This is the dark, glossy eye panel of a toy puppy's head. An infrared receiver works behind it, and two glowing eye rings show through it.

Datum: the point midway between the eyes; x across, y up, depth forward from the head's seam plane.
- The head's outer surface is supplied and must run on across the panel.
- The opening in the face is about 62.6 mm wide, from y −12.3 to +12.7. Its sides converge toward a point 60 mm behind the seam plane. Its floor is at depth 18.5.
- At the surface, the top and sides of the opening end in a land 0.5 mm across and 0.35 mm deep. Between (±26.9, 5.3) and (±22.2, 8.7) the land lies 0.8 mm deeper, as a notch for a tab of the panel.
- A dimple in the floor at (0, 9.8), 2.4 mm wide and 0.7 mm deep, leaves room for the stub of the panel's gate.
- Two 2 mm tapping screws come through that floor from behind at (±24.5, −4.7).
- The eye rings are oval, 17.6 × 18.4 mm outside and 2.6 mm wide, centred at (±12.3, 0). They are lit from behind and must show no dark gaps at the surface; the pupils stay dark.
- Lamps and reflectors behind the eyes reach depth 26.2.
- The toy weighs 400 g and may fall 0.8 m on its face.

Make 100,000 a year.

The panel must look black yet pass infrared, and take a fall on the face. Polycarbonate with an infrared-passing dye does both, injection moulded against a polished cavity.

The front follows the head's surface, and the wall is 2.2 mm. A rim, about 1.3 mm thick at its foot, runs round the top and sides down to the floor of the opening, so a knock goes into the face and not into the lamps. The gap all round is 0.2 mm.

The eye rings get slots right through the panel, which keeps their light out of the dark material. That would cut the pupils loose, so each hangs on an upright spoke above, 2 mm wide, and another below, 1.9 mm wide. The spokes lie 1 mm under the surface and the ring closes over them unbroken. The slots' walls and the spokes' sides have half a degree of draft, since walls parallel to the draw would drag on the steel. All of it opens to the front: the front of the mould forms the slots and meets the core at the back of the wall, so no joint runs round them half-way. The slots are true to the rings' size at depth 28, and at the surface less than 0.1 mm wider on each side.

Two 4.2 mm bosses take the screws from behind, with pilots 5.5 mm deep. The gate sits on a pad at the foot of the rim, out of sight.

The part in CadQuery (millimetres):

```python
"""Visor. Black to the eye, clear to infrared. The eyes fill slots that go right through it.

x is across, y up and z the depth from the seam plane; the point midway between the eyes is at y = 75.
"""

import math
import cadquery as cq

DRAFT = 1.2  # shells, degrees
CORE_DRAFT = 0.6  # bosses, ribs and wells
WALL = 2
CASE_COVE = 0.7
LIP = 1.2  # the skin runs on past the seam by at least 0.4 more than this
FAR = 80  # reaches through any wall
SMALL_SCREW = (2, 1.6, 4.2, 4.3)
HEAD = [(up, -w, w, back, front, 2, n) for up, w, back, front, n in [
    (7, 3, 3, 3, 2.4), (7, 14, 12, 32, 2.4), (15, 30, 22, 59, 2.7), (32, 39, 31, 68, 2.8), (46, 39.5, 33.5, 68, 2.7), (58, 37, 31, 64, 2.1),
    (62, 35.8, 29.5, 44, 2.7), (64, 35.2, 28.5, 38, 3.7), (74, 32.7, 23.5, 34, 4.2), (87, 26.5, 13.5, 32, 3.9), (91, 10, 6, 19, 2.9), (91, 3, 3, 3, 2.9)]]
VISOR = [(0, 64.3, 39.2), (16.2, 63.7, 39), (26.4, 62.7, 35.3), (31.3, 64.9, 27.3), (31.3, 72, 21.5), (28, 79.5, 20.6), (20.4, 85.2, 23), (10.1, 87.4, 25.1), (0, 87.7, 25.2)]
VISOR_LAND = ([0.1] * 3 + [0.5] * 6, 0.35)  # above and beside the visor the face ends in a land: across at each point, and deep
VISOR_FOCUS, VISOR_FLOOR = (0, 74, -60), 18.5
VISOR_SCREW = (24.5, 70.3)
VISOR_GATE, VISOR_PAD = (0, 84.8), 2.4  # a pad on the visor's rim takes the gate, over a dimple in the face
EYE, EYE_SIZE, EYE_BAND = (12.3, 75), (17.6, 18.4), 2.6
EYE_SPOKE = 2
EYE_DRAFT, EYE_BACK = 0.5, 28  # the slots open toward the front, and are true to size at this depth
VISOR_GAP, VISOR_TAB = 0.2, ((26.9, 80.3), (22.2, 83.7), 0.8)  # a tab at each upper corner: from, to, how far it reaches back


def polar(at, r, angle):
    return at[0] + r * math.cos(math.radians(angle)), at[1] + r * math.sin(math.radians(angle))


def both(at):
    return [at, (-at[0], *at[1:])]


def slope(degrees):
    return math.tan(math.radians(degrees))


def post(at, d, z, high, grow):
    return cq.Solid.makeCone(d / 2, d / 2 + high * slope(grow), high, cq.Vector(*at, z), cq.Vector(0, 0, 1))


def facets(low, high):
    """The solid between two polygons."""
    sides = [(low[k - 1], low[k], high[k], high[k - 1]) for k in range(len(low))]
    faces = [cq.Face.makeFromWires(cq.Wire.makePolygon([cq.Vector(*p) for p in corners], close=True)) for corners in (low, high, *sides)]
    return cq.Solid.makeSolid(cq.Shell.makeShell(faces))


def widened(points, by):
    """An outline, given anticlockwise, moved outward."""
    moved = []
    for before, here, after in zip([points[-1], *points], points, [*points[1:], points[0]]):
        a = (cq.Vector(*here) - cq.Vector(*before)).normalized()
        b = (cq.Vector(*after) - cq.Vector(*here)).normalized()
        out = by / (1 + a.dot(b))
        moved.append((here[0] + (a + b).y * out, here[1] - (a + b).x * out))
    return moved


def block(x0, x1, y0, y1, z0, z1, grow=0.0):
    def corners(g, z):
        return [(x0 - g, y0 - g, z), (x1 + g, y0 - g, z), (x1 + g, y1 + g, z), (x0 - g, y1 + g, z)]

    return facets(corners(0, z0), corners((z1 - z0) * slope(grow), z1))


def rib(a, b, thick, z0, z1, grow=CORE_DRAFT):
    angle = math.degrees(math.atan2(b[1] - a[1], b[0] - a[0]))
    bar = block(0, math.dist(a, b), -thick / 2, thick / 2, z0, z1, grow)
    return bar.rotate(cq.Vector(0, 0, 0), cq.Vector(0, 0, 1), angle).translate(cq.Vector(*a, 0))


def looped(points, z=0.0):
    spline = cq.Edge.makeSpline([cq.Vector(*p) + cq.Vector(0, 0, z) for p in points], periodic=True, parameters=list(range(len(points) + 1)))
    return cq.Wire.assembleEdges([spline])


def whole(half):
    """An outline from its right half, which starts and ends on the centre line."""
    return [*half, *((-p[0], *p[1:]) for p in half[-2:0:-1])]


def rays(points, focus, distance):
    """Where the lines from focus through points meet a plane across z."""
    met = []
    for p in points:
        far = distance / (p[2] - focus[2])
        met.append(tuple(f + (q - f) * far for f, q in zip(focus, p)))
    return met


def summed(steps):
    """The distance run at the start of each step, and at the end."""
    run = [0]
    for step in steps:
        run.append(run[-1] + step)
    return run


def reached(run, here):
    """The step that a distance falls in."""
    return sum(r <= here for r in run) - 1


def steered(rows, sections):
    """Sections at even steps along the smooth curves that the rows steer."""
    spans, fine = len(rows) - 3, []
    knots = [0] * 3 + list(range(spans + 1)) + [spans] * 3
    for step in range(401):
        u = spans * step / 400
        first = min(int(u), spans - 1)
        blend = rows[first:first + 4]
        for level in (1, 2, 3):
            shares = [(u - knots[first + k + level]) / (knots[first + k + 4] - knots[first + k + level]) for k in range(4 - level)]
            blend = [[p + (q - p) * share for p, q in zip(a, b)] for share, a, b in zip(shares, blend, blend[1:])]
        fine.append(blend[0])
    run = summed(math.hypot(b[0] - a[0], max(abs(q - p) for p, q in zip(a[1:5], b[1:5]))) for a, b in zip(fine, fine[1:]))
    for k in range(sections):
        here = run[-1] * k / (sections - 1)
        i = min(reached(run, here), 399)
        rate = [q - p for p, q in zip(fine[i], fine[i + 1])]
        yield [p + r * (here - run[i]) / (run[i + 1] - run[i]) for p, r in zip(fine[i], rate)], rate


def shrunk(row, rate, inset):
    """The section that lies inset under the skin."""
    normals = [cq.Vector(-out * r, rate[0]).normalized() for out, r in zip((-1, 1, 1, 1), rate[1:5])]
    along = inset * sum(n.x for n in normals) / 4
    across = [(inset - along * n.x) / max(n.y, 0.3) for n in normals]
    return [row[0] - along, row[1] + across[0], row[2] - across[1], row[3] - across[2], row[4] - across[3], *row[5:]]


def arch(row, leans):
    """The front of a section, drafted from the seam by leans, along and across, and carried on past the seam."""
    t, a0, a1 = row[:3]
    reach, power = row[4], row[6]
    wide, (along, lean) = (a1 - a0) / 2, leans
    fine = []
    for k in range(401):
        rise = math.sin(k * math.pi / 400) ** (2 / power) if 0 < k < 400 else 0
        c = math.cos(k * math.pi / 400)
        fine.append(cq.Vector((wide - lean * reach * rise) * math.copysign(abs(c) ** (2 / power), c), reach * rise))
    run = summed((b - a).Length for a, b in zip(fine, fine[1:]))
    step = run[-1] / 12
    spots = [(reached(run, step * k), step * k) for k in range(1, 12)]
    points = [fine[0], *(fine[i] + (fine[i + 1] - fine[i]) * ((s - run[i]) / (run[i + 1] - run[i])) for i, s in spots), fine[-1]]
    down = max(step, LIP + 0.4)
    points = [cq.Vector(wide + lean * down, -down), *points, cq.Vector(-wide - lean * down, -down)]
    ways = [cq.Vector(-lean, -along * way, way) * step for way in (1, -1)]
    return cq.Edge.makeSpline([cq.Vector(a0 + wide + p.x, t - along * p.y, p.y) for p in points], tangents=ways,
                              parameters=list(range(len(points))), scale=False)


def head_skin(inset, sections=38):
    """The smooth solid that the rows steer, inset under its surface: the front side of the seam and a little more."""
    wires = []
    for row, rate in steered(HEAD, sections):
        outward = cq.Vector((rate[1] - rate[2]) / 2, rate[0]).normalized()
        edge = arch(shrunk(row, rate, inset), (slope(DRAFT) * outward.x, slope(DRAFT) * outward.y))
        wires.append(cq.Wire.assembleEdges([edge, cq.Edge.makeLine(edge.endPoint(), edge.startPoint())]))
    return cq.Solid.makeLoft(wires)


def boss(at, screw, z):
    return post(at, screw[2], z, FAR, CORE_DRAFT)


def pilot(at, screw, z, deep):
    return (
        cq.Workplane("XZ")
        .polyline([(0, -0.1), (screw[1] / 2 + 0.4, -0.1), (screw[1] / 2 + 0.03, 0.3),
                   (screw[1] / 2 + 0.03 - deep * slope(CORE_DRAFT), deep), (0, deep)])
        .close()
        .revolve(360, (0, 0, 0), (0, 1, 0))
        .translate((*at, z))
    )


def visor_outline(grown, floor):
    return widened([p[:2] for p in rays(whole(VISOR), VISOR_FOCUS, floor - VISOR_FOCUS[2])], grown)


def visor_seat(grown, floor, back=0.0):
    """The visor's outline, widening toward the front, with a step where it meets the skin, so that the face ends in a land and not in a feather edge."""
    (lands, deep), edge = VISOR_LAND, [p[:2] for p in whole(VISOR)]

    def step(way):
        return whole([(*widened(edge, grown + way * land)[k], VISOR[k][2] + way * deep - grown / 2 - back) for k, land in enumerate(lands)])

    rings = [[(*p, floor) for p in visor_outline(grown, floor)], step(-1), step(1), rays(step(1), VISOR_FOCUS, 48 - VISOR_FOCUS[2])]
    return cq.Solid.makeLoft([looped(ring) for ring in rings], True)


def visor_tabs(grown, floor):
    a, b, back = VISOR_TAB
    return [visor_seat(grown + 0.1, floor, back).intersect(rib(*ends, 5, floor - 1, 30))
            for ends in zip(both(polar(a, grown, -36)), both(polar(b, grown, 144)))]


def oval(at, size, z0, z1, grown=0.0, grow=0.0):
    ends = [(z0, grown), (z1, grown + abs(z1 - z0) * slope(grow))]
    return cq.Solid.makeLoft([cq.Wire.assembleEdges([cq.Edge.makeEllipse(size[0] / 2 + g, size[1] / 2 + g, pnt=cq.Vector(*at, z))])
                              for z, g in ends], True)


def eye_draft(z):
    """How far a slot's wall stands back at z, from its place at EYE_BACK."""
    return (z - EYE_BACK) * slope(EYE_DRAFT)


def eye_band(at):
    outside = oval(at, EYE_SIZE, VISOR_FLOOR + 1, 50, eye_draft(VISOR_FLOOR + 1), EYE_DRAFT)
    return outside.cut(oval(at, EYE_SIZE, VISOR_FLOOR, 51, -EYE_BAND - eye_draft(VISOR_FLOOR), -EYE_DRAFT))


def eye_spokes(at, under):
    side = EYE_SPOKE / 2 - eye_draft(VISOR_FLOOR - 1)
    return block(at[0] - side, at[0] + side, at[1] - EYE_SIZE[1], at[1] + EYE_SIZE[1], VISOR_FLOOR - 1, 50, -EYE_DRAFT).intersect(under)


inside_rim = cq.Solid.makeLoft([looped(visor_outline(-inset, VISOR_FLOOR), z) for inset, z in ((1.45, VISOR_FLOOR - 1), (1.95, 45))],
                               True)  # a rim round the top and sides
room = cq.Workplane(obj=inside_rim).union(block(-40, 40, 50, VISOR_SCREW[1] - 0.8, VISOR_FLOOR - 2, 46, -DRAFT))
foot = VISOR_FLOOR + 0.02
pad = post(VISOR_GATE, VISOR_PAD, VISOR_FLOOR, FAR - VISOR_FLOOR, CORE_DRAFT)

seat = cq.Workplane(obj=visor_seat(-VISOR_GAP, foot)).edges("<Z").fillet(CASE_COVE - VISOR_GAP)
seat = seat.val().fuse(*visor_tabs(-VISOR_GAP, foot))
hollow = head_skin(WALL + 0.2).intersect(room.val()).cut(pad, *(boss(at, SMALL_SCREW, VISOR_FLOOR) for at in both(VISOR_SCREW)))

visor = cq.Workplane(obj=head_skin(0)).intersect(cq.Workplane(obj=seat)).cut(cq.Workplane(obj=hollow))
under = head_skin(1)
for at in both(EYE):
    visor = visor.cut(cq.Workplane(obj=eye_band(at).cut(eye_spokes(at, under))))
for at in both(VISOR_SCREW):
    visor = visor.cut(pilot(at, SMALL_SCREW, VISOR_FLOOR, 5.5))

result = visor
```
